A cap closes each end of a stage's carriage; 1,200 a year. Datum: the table's end face, the centreline, and a level 1 mm above the stage's fixed covers; x points away from the table.

The table has M3 threads at y ±45, z 9. A steel band, 80 wide, lies at z -0.9 outside and rises from x 18 to about z 5.5 at the table. A press roller, 8 in diameter and 81 long, holds it down with its axis at x 18, z 3.9, on a 3.2 axle 105 long that must push out sideways. Outside the roller a strip brush wipes the band: 80 long, back 2.8 thick and 6 high, 13.4 high overall, bristles to bend 0.5. A sheet hood lies on top at z 16, 114 wide inside, with M3 studs 16 long at x 9, y ±50. The end of the stage leaves 42 mm of length.

The band climbs through the cap, so the cap is a U open towards the table: two arms, and an outer wall 7.5 thick. The pocket is 82 wide, room for the roller with 0.5 at each end, and keeps 3.2 corners for the cutter.

The brush stands in a groove in the outer wall, 3 wide and 12 deep from below. Its back seats on the groove's roof, so 13.4 of brush reaches z -1.4 and bends by the 0.5 asked for, without adjustment. Two M3 set screws hold it.

M4 threads in both arms hold the axle between set screws; with them out, it pushes through either way. Long screws run through the arms into the table. The hood's studs drop through holes with recesses for their nuts below. At 113.2 wide the cap leaves 0.4 a side in the hood, and a 0.8 bevel clears its bends. Milled from 6061-T6 flat bar, 32 long, and anodised.

CAD program (FreeCAD, mm):

```python
"""End cap."""

import FreeCAD as App
import Part
from FreeCAD import Vector

UP = Vector(0, 0, 1)
DOWN = Vector(0, 0, -1)
RIGHT = Vector(1, 0, 0)
BOTH = (-1, 1)
PITCH = {2: 0.4, 3: 0.5, 4: 0.7, 5: 0.8, 6: 1}


def grid(xs, ys, zs):
    return [Vector(x, y, z) for x in xs for y in ys for z in zs]


def row(count, pitch):
    return [(i - (count - 1) / 2) * pitch for i in range(count)]


HEIGHT = 70
LEDGE_Z = 24
STRIP_W, STRIP_T = 80, 0.1
GUIDE_H = 28
PLATE_Z = LEDGE_Z + GUIDE_H
PLATE_T = 10
TABLE_Z = PLATE_Z + PLATE_T
TABLE_L = 90
NECK_H = HEIGHT + 1 - TABLE_Z
DECK_H = 25
CAP_YS, CAP_SCREW_Z = row(2, 90), 9
CHANNEL_W = STRIP_W + 2
ROLLER_D = 8
PRESS_X = 63
CAP_L = 32
CAP_W = 113.2
CAP_H = DECK_H - NECK_H
CAP_BEVEL = 0.8
CAP_WALL, CAP_R, WIPER_X, WIPER_T, WIPER_L, WIPER_DEEP = 7.5, 3.2, 27.5, 3, STRIP_W, 12
CAP_Z = TABLE_Z + NECK_H
PRESS_GAP = 0.8  # so that the press roller never nips the strip against the covers
PRESS_Z = HEIGHT + STRIP_T + PRESS_GAP + ROLLER_D / 2

# places, direction the face looks, then diameter and depth of each bore
CAP_HOLES = (grid([CAP_L], CAP_YS, [CAP_SCREW_Z]), RIGHT, [(3.4, CAP_L), (6, 3.2)])
WIPER_HOLES = (grid([CAP_L], row(2, 74), [8]), RIGHT, [(3, CAP_L - WIPER_X - WIPER_T / 2)])
STUD_HOLES = (grid([9], row(2, 100), [0]), DOWN, [(3.8, CAP_H), (10, 5)])
STUD_RELIEFS = (grid([9], row(2, 100), [CAP_H]), UP, [(6, 1.5)])
CAP_AXLE_HOLES = [([Vector(PRESS_X - TABLE_L / 2, s * CAP_W / 2, PRESS_Z - CAP_Z)], Vector(0, s, 0),
                   [(4, 7), (4 - PITCH[4], (CAP_W - CHANNEL_W) / 2 + 1)]) for s in BOTH]


def drill(shape, *patterns):
    """Like holes in a face that looks toward `out`."""
    for at, out, bores in patterns:
        for p in at:
            for d, depth in bores:
                shape = shape.cut(Part.makeCylinder(d / 2, depth, p, out * -1))
    return shape


cap = Part.makeBox(CAP_L, CAP_W, CAP_H, Vector(0, -CAP_W / 2, 0))
top = [e for e in cap.Edges
       if e.CenterOfMass.z > CAP_H - 0.01 and abs(e.CenterOfMass.y) > CAP_W / 2 - 0.01]
cap = cap.makeChamfer(CAP_BEVEL, top)

channel = Part.makeBox(2 * (CAP_L - CAP_WALL), CHANNEL_W, CAP_H,
                       Vector(CAP_WALL - CAP_L, -CHANNEL_W / 2, 0))
channel = channel.makeFillet(CAP_R, [e for e in channel.Edges if e.BoundBox.ZLength > CAP_H / 2])
cap = cap.cut(channel)

x1, x2 = WIPER_X - WIPER_T / 2, WIPER_X + WIPER_T / 2
y = WIPER_L / 2
slot = Part.Wire([
    Part.LineSegment(Vector(x2, -y, 0), Vector(x2, y, 0)).toShape(),
    Part.Arc(Vector(x2, y, 0), Vector(WIPER_X, y + WIPER_T / 2, 0), Vector(x1, y, 0)).toShape(),
    Part.LineSegment(Vector(x1, y, 0), Vector(x1, -y, 0)).toShape(),
    Part.Arc(Vector(x1, -y, 0), Vector(WIPER_X, -y - WIPER_T / 2, 0), Vector(x2, -y, 0)).toShape(),
])
cap = cap.cut(Part.Face(slot).extrude(Vector(0, 0, WIPER_DEEP)))

cap = drill(cap, CAP_HOLES, WIPER_HOLES, STUD_HOLES, STUD_RELIEFS, *CAP_AXLE_HOLES)

result = cap
Part.show(result)
```
